A lens talks to its camera through small spring-loaded pins in the mounting face. Design the pin. Heights in mm from that face, forward into the lens.

- The camera's contacts lie level with the face, so the pin should stand 0.2 to 0.4 proud and be pushed in flush. It is wiped sideways each time the lens is twisted on.
- It slides in a plastic block: bore 1.3, widening to 1.9 from height 1.1 onwards. It must not fall out.
- A circuit board lies at 3.4. A coil spring, 1.7 outside and 1.4 inside, presses the pin outwards from the board with 0.4 N and carries the current, at about 5 V.
- The travel must end before the spring is crushed below 1.5.
- Seven go in each lens: 140,000 a year.

At 140,000 a year this is a cold-heading job: brass C260 wire, upset to a collar with no undercut. Nickel (2 µm) and gold (0.8 µm) keep the contact resistance low at so light a force.

The shank is 1.2 mm in the 1.3 mm bore. Its tip stands 0.25 mm proud and tapers to a 0.6 mm flat, so the camera's contacts ride up it when the lens is twisted on.

The collar, 1.8 mm across and 0.4 mm thick, rests on the step at 1.1 and keeps the pin in. Its other face is the spring's seat.

A 1.2 mm tail runs inside the spring and keeps it straight. It ends at 3.0, so it lands on the board after 0.4 mm of travel, with the spring still 1.5 mm long.

The model, in CadQuery:

```python
"""Contact."""

import cadquery as cq

FIT = 0.05
FLANGE_T = 1.5
BOARD_Z = (3.4, 4.2)
CONTACT_D = 1.2
COLLAR_D = 1.8
COLLAR_Z = (1.1, FLANGE_T)
CONTACT_PROUD, CONTACT_TRAVEL = 0.25, 0.4

CONTACT = [(0, -CONTACT_PROUD), (CONTACT_D / 2 - 0.3, -CONTACT_PROUD), (CONTACT_D / 2, FIT), (CONTACT_D / 2, COLLAR_Z[0]), (COLLAR_D / 2, COLLAR_Z[0]),
           (COLLAR_D / 2, COLLAR_Z[1]), (CONTACT_D / 2, COLLAR_Z[1]), (CONTACT_D / 2, BOARD_Z[0] - CONTACT_TRAVEL), (0, BOARD_Z[0] - CONTACT_TRAVEL)]

result = cq.Workplane("XZ").polyline(CONTACT).close().revolve(360, (0, 0, 0), (0, 1, 0))
```
